- Trigger of a drop-out fuse. The taut tail of the fuse link holds it up; when the link melts, it flips, draws the tail and releases the fuse tube.
- Datum: its own pivot, a 4 mm pin, with the fuse closed.
- It turns in a slot 16.6 mm wide. A torsion spring round the pin, 9.4 mm across and about 11.5 mm long, must fit inside it.
- Tube catch: a lip 16 mm wide whose front face is 10 mm forward of the pivot, from 5 to 8.5 mm up. It pushes forward with about 73 N and must be held until the link melts.
- Link tail: up to 5 mm thick, comes straight down 29 mm forward of the pivot and leads away to the rear underneath. Its steady pull must stay under 44 N.
- Flip: 60 degrees, front end down, ended by an anvil behind the pivot, 7.5 mm up.
- Hot arc gas, rain and ice. It must never stick.
- 20,000 a year.

It must hold 73 N for years and then move at once. Stainless steel does not rust onto its pin, and 1.2 mm sheet keeps the part light and quick. Stamping and bending make it in one piece.

The body is a channel 16 mm wide, with 0.3 mm a side in the slot. It gives the pin two bearings 13.6 mm apart, and the spring sits between them.

Each side ends in a tooth that stands in front of the catch and overlaps it by 3.5 mm. The teeth are lightly loaded: 36.5 N each, 2.75 mm above a root 3.9 mm wide, gives 36.5 x 2.75 / (1.2 x 3.9² / 6) = 33 MPa.

A tongue from the floor curls up to the tail's line, almost 29 mm from the pivot. This long lever lets a small pull in the link hold the trigger. Its 5.2 mm fork guides tails up to 5 mm.

Behind the pivot the floor runs on for 12 mm and strikes the anvil at 60 degrees.

The model, in build123d:

```python
"""Ejector."""

from build123d import *

RIVET_PLAY = 0.2
TUBE_X = 160
PIVOT = Vector(131, 0, 26)
OFFSET = TUBE_X - PIVOT.X
FORK_W = 16
PIN_D = 4
CATCH_X = 10
CATCH_Z = 5
EJECTOR_T = 1.2
EJECTOR_FLOOR = -5.8
EJECTOR_TAIL = 12
CUT = Mode.SUBTRACT


def polar(r, angle):
    return Vector(r, 0).rotate(Axis.Z, angle)


def rounded_line(corners, close=False):
    radii = [c[2] if len(c) > 2 else 0 for c in map(tuple, corners)]
    with BuildLine(mode=Mode.PRIVATE) as line:
        FilletPolyline([tuple(c)[:2] for c in corners], radius=radii if close else radii[1:-1], close=close)
    return line.wire()


def outline(corners):
    face = Face(rounded_line(corners, close=True))
    return face if face.normal_at().Z > 0 else -face


def prism(corners, width):
    """An outline in XZ, drawn out evenly to both sides."""
    return Solid.extrude(Plane.XZ.offset(width / 2) * outline(corners), (0, width, 0))


def cross_bar(at, d, length):
    """A cylinder along Y through (x, z)."""
    x, z = tuple(at)[:2]
    return Solid.make_cylinder(d / 2, length, Plane((x, -length / 2, z), z_dir=(0, 1, 0)))


def bent_strip(corners, t, width, corner_r):
    """A strip whose middle line lies in XZ, with rounded corners at its ends."""
    path = Plane.XZ * rounded_line(corners)
    with BuildPart(mode=Mode.PRIVATE) as strip:
        with BuildSketch(Plane(path @ 0, x_dir=(0, 1, 0), z_dir=path % 0)):
            Rectangle(width, t)
        sweep(path=path)
        fillet(strip.edges().filter_by(GeomType.LINE).filter_by(lambda e: abs(e.length - t) < 1e-4), corner_r)
    return strip.part


under, level, side, r = EJECTOR_FLOOR - EJECTOR_T, EJECTOR_FLOOR - EJECTOR_T / 2, (FORK_W - EJECTOR_T) / 2, 1.5 * EJECTOR_T
back, front, tooth, notch, curl = -6, 19, CATCH_Z + 3.5, CATCH_Z - 1, 60
knee = Vector(OFFSET - 4.5, level)
tip = knee + polar(8.5, curl)
with BuildPart() as ejector:
    with Locations(Pos((back + front) / 2, 0) * Rot(0, 0, 90)):
        add(bent_strip([(-side, 10), (-side, level, r), (side, level, r), (side, 10)], EJECTOR_T, front - back, 1))
    add(prism([(back, under), (front, under), (front, -1, 1), (15, -1, 2), (CATCH_X + 3, tooth, 1), (CATCH_X, tooth, 0.6), (CATCH_X, notch, 0.6),
               (5.5, notch, 1), (3, 5.5, 3), (back, 5.5, 5)], 2 * FORK_W), mode=Mode.INTERSECT)  # its teeth hook the tube catch
    add(bent_strip([tip, (knee.X, level, 5.6), (-EJECTOR_TAIL, level)], EJECTOR_T, FORK_W - 4 * EJECTOR_T, 1))
    with BuildSketch(Plane(Pos(tip.X, 0, tip.Y) * Rot(0, -curl, 0))):  # the link's tail, up to 5 across, runs through this fork
        SlotOverall(9.6, 5.2)
    extrude(amount=EJECTOR_T, both=True, mode=CUT)
    add(cross_bar((0, 0), PIN_D + RIVET_PLAY, FORK_W), mode=CUT)

result = ejector.part
```
